Design the moving half of a drone's arm hinge. The datum is where the fixed tube's axis meets the fork's upright face; X points outwards, Z up. The fork's cheeks stand 46.4 mm apart, and the fork reaches from Z −28 to 22.5. An M6 pivot crosses at X 6.5, Z −19, in two plastic bushes, 8 mm outside with 12 × 1 mm flanges. A sprung 5.95 mm lock pin at X 10.5, Z 8 reaches in from one cheek to 19 mm from the middle and can retreat 5 mm. The 38 mm outer tube rises at 6°; it is bonded in and riveted 34 mm along its axis. Thrust of 125 N acts upwards at X 325. The arm folds down by 90° and must latch by itself when raised. A cable passes along the axis through a 26 mm way. 400 a year, outdoors.

Thrust should close this joint, not load the lock. With the pivot low, 125 N × 318.5 mm = 40 N m presses the tongue's top against the fork. I let it touch only above Z 16 and relieve the rest by 0.5 mm, so the lever stays long. The contact carries about 1.04 kN on 40 × 6.5 mm, or 4.0 MPa.

The body is 44 mm wide, which leaves room for both bush flanges and 0.4 mm of play. Its underside is 6.5 mm below the pivot, the same as the pivot's distance from the fork's face, so it becomes the stop at 90°. The heel is rounded to 6 mm to swing past.

A 30° ramp, about 3.4 mm deep at the edge, pushes the pin back as the arm rises. The pin then drops 3 mm into a 6.3 mm catch hole.

The tube sits in a 38.3 mm socket, 32 mm long. The part is milled from 6061: sleeve and sides first, then the leaning face and cross holes on an angle plate.

The model, in build123d:

```python
"""Hinge tongue. X is the outer tube's axis; the butting face and the underside lean by the dihedral."""

import math
from build123d import *

RIVET_HOLE = 4.1
LEAD_IN = 0.5
TUBE_PLAY = 0.3
ARM_D = 38
DIHEDRAL = 6
SLEEVE_D, CABLE_BORE, CABLE_CHAMFER = 42, 26, 1.5
FORK_TOP = 22.5
TONGUE_W, TONGUE_L, TONGUE_SLEEVE, HEEL_R = 44, 17, 49, 6
BUTT_Z, BUTT_RELIEF = 16, 0.5  # the tongue butts only above the lock
TONGUE_RIVET = 34
PIVOT_BUSH_D = 8
PIVOT_X = 6.5
PIVOT_Z = -19
HINGE_BOTTOM = PIVOT_Z - PIVOT_X
LOCK_X = 10.5
LOCK_Z = 8
CATCH_HOLE, CATCH_DEPTH = 6.3, 6
RAMP_ANGLE, RAMP_X, RAMP_Z, RAMP_DEPTH = 30, -1, 3, 4.3  # the rising tongue pushes the lock pin back
CUT = Mode.SUBTRACT
ON_BASE = (Align.CENTER, Align.CENTER, Align.MIN)
FLIP = Rot(180, 0, 0)
TO_X = Rot(0, 90, 0)
TO_Y = Rot(-90, 0, 0)


def turned_by(point, angle):
    return tuple(Vector(*point).rotate(Axis.Z, angle))[:2]


OUTER_AXIS = Rot(0, -DIHEDRAL, 0)  # the outer tube, seen from the hinge


def rod(diameter, start, end, at=Location(), mode=Mode.ADD):
    """A cylinder along the Z of a place."""
    with Locations(at * Pos(0, 0, min(start, end))):
        Cylinder(diameter / 2, abs(end - start), align=ON_BASE, mode=mode)


def lead_in(diameter, at, size=LEAD_IN):
    """The chamfer at the mouth of a bore; Z of the place points out of the bore."""
    with Locations(at * Pos(0, 0, -size)):
        Cone(diameter / 2, diameter / 2 + size, size, align=ON_BASE, mode=CUT)


def lathe(outline, at=Location(), mode=Mode.ADD):
    """A revolve of (diameter, height) corners about the Z of a place."""
    with BuildSketch(Plane(at * Plane.XZ.location)) as half:
        with BuildLine():
            Polyline(*[(d / 2, z) for d, z in outline], close=True)
        make_face()
    revolve(half.sketch, Axis.Z.located(at), mode=mode)


heel, *step = [turned_by(corner, -DIHEDRAL) for corner in ((BUTT_RELIEF, HINGE_BOTTOM), (0, BUTT_Z), (BUTT_RELIEF, BUTT_Z))]
slope = math.tan(math.radians(DIHEDRAL))
hinge = OUTER_AXIS.inverse()
pivot, ramp = hinge * Pos(PIVOT_X, 0, PIVOT_Z) * TO_Y, hinge * Pos(RAMP_X, TONGUE_W / 2 - RAMP_DEPTH, RAMP_Z)
rise = RAMP_DEPTH + 1
run = rise / math.tan(math.radians(RAMP_ANGLE))
with BuildPart() as tongue:
    with BuildSketch(Plane.XZ) as side:
        Polygon(heel, (TONGUE_L, heel[1] - (TONGUE_L - heel[0]) * slope), (TONGUE_L, FORK_TOP), (FORK_TOP * slope, FORK_TOP), *step, align=None)
        fillet(side.vertices().sort_by(Axis.X)[0], HEEL_R)
    extrude(amount=TONGUE_W / 2, both=True)
    with BuildSketch(Plane(ramp)):
        Polygon((0, 0), (run, rise), (0, rise), align=None)
    extrude(amount=FORK_TOP, mode=CUT)
    lathe([(0, 0), (2 * run, rise), (0, rise)], ramp * TO_Y, CUT)
    rod(SLEEVE_D, TONGUE_L, TONGUE_SLEEVE, TO_X)
    rod(ARM_D + TUBE_PLAY, TONGUE_L, TONGUE_SLEEVE, TO_X, CUT)
    lead_in(ARM_D + TUBE_PLAY, Pos(TONGUE_SLEEVE, 0, 0) * TO_X)
    rod(CABLE_BORE, -TONGUE_L, TONGUE_L, TO_X, CUT)
    lead_in(CABLE_BORE - 2 * LEAD_IN, hinge * Pos(BUTT_RELIEF, 0, 0) * TO_X * FLIP, CABLE_CHAMFER + LEAD_IN)
    rod(RIVET_HOLE, -SLEEVE_D, SLEEVE_D, Pos(TONGUE_RIVET, 0, 0), CUT)
    rod(PIVOT_BUSH_D, -TONGUE_W, TONGUE_W, pivot, CUT)
    rod(CATCH_HOLE, TONGUE_W / 2 - CATCH_DEPTH, TONGUE_W, hinge * Pos(LOCK_X, 0, LOCK_Z) * TO_Y, CUT)

result = tongue.part
```
